- Stands behind the front panel of a cooler. It carries the fan unit and closes the panel's slots, so that air enters only through wet pads elsewhere.
- Datum: the fan axis.
- Slots to cover: out to 398 either side, from 286 below to 293 above.
- Fan ring, 615 diameter, slides through with eight bolt heads on it, 10.5 wide and 3.3 high, at 22.5° and every 45° on.
- Fan unit: four M8 bolts, 286 sideways and 286 up and down.
- Posts: four M6 bolts, 438 either side, 178 below and 212 above.
- Load: 35 kg, with its centre 65 behind the plate, and 50 N of thrust inward. That makes up to 35 N inward at a fan bolt.
- Damp, salty air. 4,000 a year.

A flat sheet can both carry the fan and shut off the air, so this is one laser-cut plate without bends. Galvanised steel with powder coat suits the damp.

Between a fan bolt and the post bolts lie 152 mm of sideways lever: 35 N x 152 mm = 5.3 N·m. Taken by a strip about 100 mm wide, that is 80 MPa at 2 mm thickness. At 1 mm it would be four times as much, past yield.

The plate is 910 x 670 mm and overlaps the slots by at least 38 mm. Its 617 mm hole leaves only 1 mm round the ring, to keep dry air out. Eight notches, 16 mm wide, let the bolt heads through when the fan unit slides in.

The model, in FreeCAD:

```python
"""Blanking plate. y points up, and the fan axis is at x = 0, y = 448."""

import FreeCAD as App
import Part
from FreeCAD import Vector

BLANK_T, BLANK_HALF, BLANK_Z, BLANK_BOLT_X, BLANK_BOLT_ZS = 2, 455, (110, 780), 438, (270, 660)
FAN_Z = 448
SHEET = 1.5
RING_BORE = 612
RING_R = RING_BORE / 2 + SHEET
BOLT_AT = 286
BOLT_HOLE = 9
HOOP_ANGLES = [22.5 + 45 * k for k in range(8)]
FRAME_BOLTS = [(x * BOLT_AT, FAN_Z + z * BOLT_AT) for x in (-1, 1) for z in (-1, 1)]
BLANK_BOLTS = [(way * BLANK_BOLT_X, z) for way in (-1, 1) for z in BLANK_BOLT_ZS]

plate = Part.makeBox(2 * BLANK_HALF, BLANK_Z[1] - BLANK_Z[0], BLANK_T, Vector(-BLANK_HALF, BLANK_Z[0], 0))
plate = plate.makeFillet(10, [e for e in plate.Edges if e.BoundBox.ZLength > BLANK_T / 2])

fan_centre = Vector(0, FAN_Z, 0)
up = Vector(0, 0, 1)

# turned so that the seam of the cylinder falls in a bolt head notch
opening = Part.makeCylinder(RING_R + 1, BLANK_T, fan_centre).rotated(fan_centre, up, HOOP_ANGLES[0])
notch = Part.makeBox(12, 16, BLANK_T, Vector(RING_R - 6, FAN_Z - 8, 0))
notches = [notch.rotated(fan_centre, up, a) for a in HOOP_ANGLES]  # the bolt heads on the fan ring pass here
opening = opening.multiFuse(notches)

holes = [Part.makeCylinder(BOLT_HOLE / 2, BLANK_T, Vector(x, y, 0)) for x, y in FRAME_BOLTS]
holes += [Part.makeCylinder(3.5, BLANK_T, Vector(x, y, 0)) for x, y in BLANK_BOLTS]

result = plate.cut(opening).cut(holes).removeSplitter()
Part.show(result)
```
